Design the swinging half of a hand tube bender, 30,000 a year, which presses soft copper tube of 6, 8 and 10 mm (or 1/4, 5/16 and 3/8 in) round a former and takes up to 22 Nm about the former's axis from a hand that should pull no more than 150 N. Take its own pivot axis and the plane 0.25 mm behind an 18 x 5 mm link as datums: the former's axis is 50 mm away, its rim comes within 24 mm, the tubes' outsides pass 21 mm away at depths of 9, 20 and 29 mm, largest first, and the pin has an 11.9 mm shank, 30.5 mm from shoulder to a 16.5 mm head. It must lock against the link's edge when closed, swing back for loading, and stop 5.8 degrees past a half turn on the fixed arm, whose edge lies 22.5 mm from the former's axis and whose back is 2 mm deep; the other grip, 17 mm thick, is centred 34 mm in front, and 35 mm must stay clear. The former's far face, 35 mm deep, has a scale of 0 to 180 degrees at 25 mm radius, to be read against marks on the shoe.

22 Nm at 150 N needs 147 mm of radius; I put the middle of the grip at about 184 mm, for a pull near 120 N. The lever is die cast in A380 aluminium, with one slide for the shoe's grooves and one for the grip, then powder coated.

The arm is 13 mm deep and 11.5 mm thick, and sees about 63 MPa at 150 N. It rises 14.5 degrees, because a level grip would sit only 12 mm off the unbent tube. It runs 22.5 mm deep, which keeps 40 mm between the grips. The heel is rounded to clear the former as the lever opens.

The lug that locks on the link stands only 13 mm from the pin, so at the end stop it takes about 2.7 kN. Its foot is 10 x 8 mm with a 2.5 mm radius, and the hub beside it is 19 mm across. The hub's mouth still beds in slightly there at 150 N.

The part in CadQuery (millimetres):

```python
"""Moving lever."""

from math import cos, hypot, pi, radians, sin, tan
import cadquery as cq

GROOVES = [(10, 10, 10.3, -9), (8, 8, 8.3, -20), (6, 6.35, 6.7, -29)]  # metric tube, largest tube, groove across, z
TUBE_OUTSIDE_R = 29  # from the former's axis, the same for the three metric tubes
DRAFT, CORE_DRAFT = 1.5, 2
EDGE_R, POCKET_R, ROOT_R, CORE_CORNER_R = 1.5, 1, 0.5, 2
BORE_D, BORE_MOUTH_D, HUB_D, HUB_L = 12, 13, 17, 30
TICK_W, TICK_DEPTH, TICK_DRAFT = 0.9, 0.4, 25
SPAN = 50  # of a cut that runs right across a lever's head
ARM_H, ARM_END_H, PANEL_W, PANEL_END_W = 13, 14, 8.2, 9.2
ARM_T, PANEL_DEPTH, PANEL_DRAFT, PANEL_RAMP = 11.5, 2.3, 10, 30  # thickness, and the panel sunk in each side
PANEL_END = 70.5  # from the end of the grip
GRIP_D, GRIP_L, COLLAR_D, NECK_D, NECK_L, CAP_L, CAP_R = 17, 64, 16.8, 9, 6, 1.5, 1.2
KNURL_STEP, KNURL_ROWS, KNURL_AROUND = 2, 31, 24  # each row of diamonds sits in the gaps of the last
KNURL_DEPTH, KNURL_END_DEPTH = 0.5, 0.2
GRIP_CORE_D, GRIP_CORE_L, GRIP_CORE_TIP_R = 11, 66, 3
TICK_L = 3
SHOE_FACE_Y, SHOE_TOP_Y, SHOE_TOP_R, BEAD_L = -23.4, -5.5, 1.5, 39.5
SHOE_FRONT, SHOE_BACK, SHOE_PLAY, HEEL_R = -3, -34, 0.5, 10
SHOE_LEAD = 2.5  # the shoe closes past square, to take up the play round the tube
BOSS_R, CREST_SLOPE, CREST_R = 10.5, 14, 50
HAUNCH_L, HAUNCH_DROP, HAUNCH_R = 10, 4, 40
TOE_X, TOE_TIP_X, TOE_LAND, TOE_R, TOE_CORNER_R = 36, 45, 1.5, 24, 1.5
LEAD_IN_X, LEAD_IN_R, LEAD_IN_ARC = 32, 15, 30  # the grooves lift off the tube at the toe
LEAD_OUT_R, LEAD_OUT_ARC = 8, 70  # and roll off it round the heel
ARM_X, ARM_ANGLE, MOVING_L, MOVING_PANEL_X = 42.5, 14.5, 158.5, 5
ARM_Z = -22.5  # leaves 40 mm for the fingers where the grips cross
LUG_L, LUG_H, LUG_Y = 10, 8, -13
LUG_TOP_Z, LUG_LAND = 7.5, 4
LUG_ROOT_R = 2.5
LINK_HUB_D = 19  # behind the link, where the pin bears against the lug's force
SHOE_CORES_X, SHOE_CORE_Y, SHOE_CORE_L, SHOE_CORE_H, SHOE_WALL = (7, 26), -12.5, 14, 6, 4
SHELF_Y, SHELF_Z = -16.9, -29.5  # the shoe steps down behind the arm, under the pin's head
BACK_CORE_AT, BACK_CORE_L, BACK_CORE_H = (25.5, -1), 27, 5.5
SHOE_MARKS_X, SHOE_MARK_Y = (1, 15, 26), -22.4  # zero, right-hand and left-hand marks
LUG_STOP = 5.8
PIN_CENTRES = 50
LINK_W = 18
MOVING_ARM = cq.Location((ARM_X, 0, ARM_Z), (0, 0, 1), ARM_ANGLE)
MOVING_GRIP = MOVING_ARM * cq.Location((MOVING_L, 0, 0))


def slope(degrees):
    return tan(radians(degrees))


def polar(r, degrees):
    return cq.Vector(r * cos(radians(degrees)), r * sin(radians(degrees)))


def corner(point):
    return cq.selectors.NearestToPointSelector(cq.Vector(point).toTuple())


def polygon(*points):
    return cq.Sketch().face(cq.Wire.makePolygon(points, close=True))


def beyond(origin, normal):
    """A block that stands on a leaning plane, to trim a part with."""
    return cq.Workplane(cq.Plane(origin, normal=normal)).rect(SPAN, SPAN).extrude(SPAN)


def knurl():
    """Diamond knurl along x: rows of low pyramids with flat flanks."""
    rows, around = KNURL_ROWS, 2 * KNURL_AROUND

    def node(i, j):
        angle = 2 * pi * j / around
        fade = min(1, 2 * abs(sin(angle)))  # shallower toward the parting line, to leave the die
        r = GRIP_D / 2 - (KNURL_END_DEPTH if i in (0, rows) else (i + j) % 2 * KNURL_DEPTH * fade)
        return (-CAP_L - i * KNURL_STEP, r * cos(angle), r * sin(angle))

    flanks = [[node(i, j), node(i + a, j), node(i, j + b)]
              for i in range(rows + 1) for j in range(i % 2, around, 2)
              for a in (-1, 1) for b in (-1, 1) if 0 <= i + a <= rows]
    ends = [[node(i, j) for j in range(around)] for i in (0, rows)]
    faces = [cq.Face.makeFromWires(cq.Wire.makePolygon(points, close=True)) for points in flanks + ends]
    return cq.Solid.makeSolid(cq.Shell.makeShell(faces))


def grip():
    """Neck, knurl and rounded end, along -x from the lever's end."""
    cap = (
        cq.Workplane()
        .moveTo(0, 0)
        .lineTo(0, COLLAR_D / 2 - CAP_R)
        .tangentArcPoint((-CAP_R, CAP_R))
        .lineTo(-CAP_L, COLLAR_D / 2)
        .lineTo(-CAP_L, 0)
        .close()
        .revolve(360, (0, 0, 0), (1, 0, 0))
    )
    knurl_x = -CAP_L - KNURL_ROWS * KNURL_STEP
    neck = (
        cq.Workplane()
        .polyline([(knurl_x, 0), (knurl_x, COLLAR_D / 2), (-GRIP_L, COLLAR_D / 2),
                   (-GRIP_L - NECK_L, NECK_D / 2), (-GRIP_L - NECK_L, 0)])
        .close()
        .revolve(360, (0, 0, 0), (1, 0, 0))
    )
    return cap.union(neck).union(knurl())


def grip_core():
    """The hollow that keeps the grip's wall even"""
    tip_r = GRIP_CORE_D / 2 - GRIP_CORE_L * slope(DRAFT)
    core = cq.Solid.makeCone(GRIP_CORE_D / 2, tip_r, GRIP_CORE_L, cq.Vector(0, 0, 0), cq.Vector(-1, 0, 0))
    return cq.Workplane(obj=core).faces("<X").edges().fillet(GRIP_CORE_TIP_R)


def cored_pocket(length, height, depth):
    """A pocket with its floor at z = 0, opening toward -z."""
    grow = depth * slope(CORE_DRAFT)
    mouth = cq.Sketch().rect(length + 2 * grow, height + 2 * grow).vertices().fillet(CORE_CORNER_R + grow)
    floor = cq.Sketch().rect(length, height).vertices().fillet(CORE_CORNER_R)
    return (
        cq.Workplane()
        .placeSketch(mouth.moved(cq.Location((0, 0, -depth))), floor)
        .loft(ruled=True)
        .faces(">Z").edges().fillet(POCKET_R)
    )


def tick(length):
    """A scale mark that sinks in from z = 0 and runs inward from x = 0."""
    return cq.Workplane().center(-length / 2, 0).rect(length, TICK_W).extrude(TICK_DEPTH, taper=TICK_DRAFT)


def hub(height):
    """A drafted boss that stands on z = 0, with a fillet round its root."""
    foot = HUB_D / 2 + height * slope(DRAFT)
    profile = (
        polygon((0, -1), (foot + ROOT_R, -1), (foot + ROOT_R, 0), (foot, 0), (HUB_D / 2, height), (0, height))
        .vertices(corner((foot, 0))).fillet(ROOT_R)
    )
    return cq.Workplane("XZ").placeSketch(profile).revolve(360, (0, 0, 0), (0, 1, 0))


def bore():
    """Reamed bore, with a chamfer under the pin's head."""
    return (
        cq.Workplane("XZ")
        .polyline([(0, -HUB_L), (BORE_MOUTH_D / 2, -HUB_L), (BORE_D / 2, (BORE_MOUTH_D - BORE_D) / 2 - HUB_L),
                   (BORE_D / 2, 0), (0, 0)])
        .close()
        .revolve(360, (0, 0, 0), (0, 1, 0))
    )


def panel_section(width):
    """A panel that sinks in from a face at 0."""
    narrow, wide = (width / 2 + z * slope(PANEL_DRAFT) for z in (-PANEL_DEPTH, 1))
    return (
        polygon((-narrow, -PANEL_DEPTH), (narrow, -PANEL_DEPTH), (wide, 1), (-wide, 1))
        .vertices("<Y").fillet(POCKET_R).reset()
    )


def panel_nose():
    """The round end of a panel, about x = 0."""
    half = panel_section(PANEL_W).push([(SPAN / 2, 0)]).rect(SPAN, SPAN, mode="i").reset()
    return cq.Workplane("YZ").placeSketch(half).revolve(180, (0, 0, 0), (0, 1, 0))


def panel_run(length):
    """The straight, widening part of a panel, from x = 0 to the ramp at its end."""
    end = cq.Location((0, 0, length + PANEL_END - GRIP_L))
    return (
        cq.Workplane("YZ")
        .placeSketch(panel_section(PANEL_W), panel_section(PANEL_END_W).moved(end))
        .loft(ruled=True)
        .cut(beyond((length, 0, 0), (1, 0, -slope(PANEL_RAMP))))
    )


def heel_point(y):
    """A point on the lever's back, which touches the boss and is square to the arm"""
    return (-BOSS_R / cos(radians(ARM_ANGLE)) - y * slope(ARM_ANGLE), y)


def shoe_block():
    """The shoe, about the arm's middle plane. Its heel is rounded to clear the former as the lever opens."""
    tip = (TOE_TIP_X, SHOE_TOP_Y - TOE_LAND)
    front, back, step, lean = SHOE_FRONT - ARM_Z, SHOE_BACK - ARM_Z, SHELF_Z - ARM_Z, slope(DRAFT)
    outline = (
        cq.Workplane()
        .polyline([tip, (TOE_TIP_X, 0), heel_point(0), heel_point(SHOE_FACE_Y), (TOE_X, SHOE_FACE_Y)])
        .radiusArc(tip, TOE_R)
        .close()
    )
    rounded = (
        cq.Sketch().face(outline.val())
        .vertices(corner(heel_point(SHOE_FACE_Y))).fillet(HEEL_R).reset()
        .vertices(corner((TOE_X, SHOE_FACE_Y))).fillet(TOE_CORNER_R).reset()
    )
    section = (
        polygon((SHOE_TOP_Y, 0), (SHOE_TOP_Y - front * lean, front), (-SPAN, front), (-SPAN, back),
                (SHELF_Y + (back - step) * lean, back), (SHELF_Y, step), (SHOE_TOP_Y + step * lean, step))
        .vertices(corner((SHOE_TOP_Y, front))).fillet(SHOE_TOP_R).reset()
    )
    return (
        cq.Workplane()
        .placeSketch(rounded)
        .extrude(front, taper=DRAFT)
        .mirror("XY", union=True)
        .intersect(cq.Workplane("YZ").placeSketch(section).extrude(SPAN, both=True))
    )


def shoe_grooves():
    """Shallow grooves that face the former's; they roll off round the heel and lift at the toe."""
    floor = PIN_CENTRES - TUBE_OUTSIDE_R - SHOE_PLAY
    centre, angle = cq.Vector(0, LEAD_OUT_R - floor), -90 - LEAD_OUT_ARC
    heel = centre + polar(LEAD_OUT_R, angle)
    path = (
        cq.Workplane()
        .moveTo(heel.x, heel.y)
        .threePointArc(centre + polar(LEAD_OUT_R, -90 - LEAD_OUT_ARC / 2), (0, -floor))
        .lineTo(LEAD_IN_X, -floor)
        .tangentArcPoint((LEAD_IN_R * sin(radians(LEAD_IN_ARC)), LEAD_IN_R * (1 - cos(radians(LEAD_IN_ARC)))))
    )
    grooves = cq.Workplane(cq.Plane(heel, polar(1, angle), polar(1, angle + 90)))
    for tube, largest, across, z in GROOVES:
        grooves = grooves.moveTo(across / 2 + tube - largest, -z).circle(across / 2)
    return grooves.sweep(path)


def moving_arm():
    """Boss, dipping crest and straight arm, about their middle plane."""
    def edge(along, across):
        return cq.Vector(ARM_X, 0) + polar(along, ARM_ANGLE) + polar(across, ARM_ANGLE + 90)

    end = MOVING_L - GRIP_L + 0.3  # just inside the grip's collar
    crest, haunch = polar(BOSS_R, 90 - CREST_SLOPE), edge(HAUNCH_L, -ARM_H / 2)
    start, fall = edge(0, ARM_H / 2), polar(1, -CREST_SLOPE)
    top = edge(end, ARM_END_H / 2) - start
    dip = start + top * ((crest - start).cross(fall).z / top.cross(fall).z)
    outline = (
        cq.Workplane()
        .moveTo(crest.x, crest.y)
        .threePointArc(polar(BOSS_R, (270 - CREST_SLOPE + ARM_ANGLE) / 2), polar(BOSS_R, 180 + ARM_ANGLE))
        .polyline([heel_point(-BOSS_R), edge(-HAUNCH_L, -ARM_H / 2 - HAUNCH_DROP), haunch,
                   edge(end, -ARM_END_H / 2), edge(end, ARM_END_H / 2), dip], includeCurrent=True)
        .close()
    )
    rounded = (
        cq.Sketch().face(outline.val())
        .vertices(corner(dip)).fillet(CREST_R).reset()
        .vertices(corner(haunch)).fillet(HAUNCH_R).reset()
    )
    return (
        cq.Workplane()
        .placeSketch(rounded)
        .extrude(ARM_T / 2, taper=DRAFT)
        .faces(">Z").edges("not >X").fillet(EDGE_R)
        .mirror("XY", union=True)
    )


def lug():
    """Stands on z = 0, its side on x = 0. A land on its outer end leans, to come down flat on the fixed arm"""
    return (
        cq.Workplane()
        .center(LUG_L / 2, 0)
        .rect(LUG_L, LUG_H)
        .extrude(LUG_TOP_Z - SHOE_FRONT, taper=DRAFT)
        .cut(beyond((LUG_L, LUG_H / 2 - LUG_LAND, 0), (1, slope(LUG_STOP), slope(DRAFT))))
        .edges(">>Z[1]").fillet(EDGE_R)
        .faces(">Z").edges().fillet(POCKET_R)
    )


def at_link_hub_root(edge):
    """Whether an edge runs round the link's hub where it meets the arm."""
    r = LINK_HUB_D / 2 - (ARM_Z + ARM_T / 2) * slope(DRAFT)
    return all(abs(hypot(p.x, p.y) - r) < 0.05 for p in (edge.startPoint(), edge.endPoint()))


lever = moving_arm().translate((0, 0, ARM_Z))

# hub, out to the link and to the pin's head
link_hub = cq.Solid.makeCone(LINK_HUB_D / 2 - ARM_Z * slope(DRAFT), LINK_HUB_D / 2, -ARM_Z, cq.Vector(0, 0, ARM_Z))
lever = lever.union(link_hub).edges().filter(at_link_hub_root).fillet(ROOT_R)
lever = lever.union(
    hub(HUB_L + ARM_Z - ARM_T / 2).rotate((0, 0, 0), (1, 0, 0), 180).translate((0, 0, ARM_Z - ARM_T / 2))
)
lever = lever.union(shoe_block().translate((0, 0, ARM_Z)))

# bead where the arm stands on the shoe
bead = (
    cq.Workplane("YZ", origin=(0, SHOE_TOP_Y - ARM_T / 2 * slope(DRAFT), ARM_Z + ARM_T / 2))
    .polygon(4, 2 * POCKET_R)
    .extrude(BEAD_L)
)
lever = lever.union(bead).cut(shoe_grooves()).cut(bore())

# lug that meets the link's edge when the shoe is closed, and the fixed arm at the end of the stroke
lever = lever.union(lug().translate((LINK_W / 2, LUG_Y, SHOE_FRONT)).rotate((0, 0, 0), (0, 0, 1), SHOE_LEAD))
shoe_front = lever.faces("|Z").filter(lambda f: abs(f.Center().z - SHOE_FRONT) < 0.01).val()
lever = lever.newObject(shoe_front.innerWires()[0].Edges()).fillet(LUG_ROOT_R)

# cores and marks on the far side
shoe_core = cored_pocket(SHOE_CORE_L, SHOE_CORE_H, SHOE_FRONT - SHOE_WALL + HUB_L)
for x in SHOE_CORES_X:
    lever = lever.cut(shoe_core.translate((x, SHOE_CORE_Y, SHOE_FRONT - SHOE_WALL)))
back_core = cored_pocket(BACK_CORE_L, BACK_CORE_H, ARM_T - SHOE_WALL)
lever = lever.cut(back_core.translate((*BACK_CORE_AT, ARM_Z + ARM_T / 2 - SHOE_WALL)))
mark = tick(TICK_L).rotate((0, 0, 0), (0, 0, 1), -90)
for x in SHOE_MARKS_X:
    lever = lever.cut(mark.translate((x, SHOE_MARK_Y, SHOE_BACK)))

# a sunk panel on each side
panel = (
    panel_nose()
    .union(panel_run(MOVING_L - PANEL_END - MOVING_PANEL_X))
    .translate((MOVING_PANEL_X, 0, ARM_T / 2))
)
for side in (0, 180):
    lever = lever.cut(panel.rotate((0, 0, 0), (1, 0, 0), side).val().moved(MOVING_ARM))

lever = lever.union(grip().val().moved(MOVING_GRIP)).cut(grip_core().val().moved(MOVING_GRIP))

result = lever
```
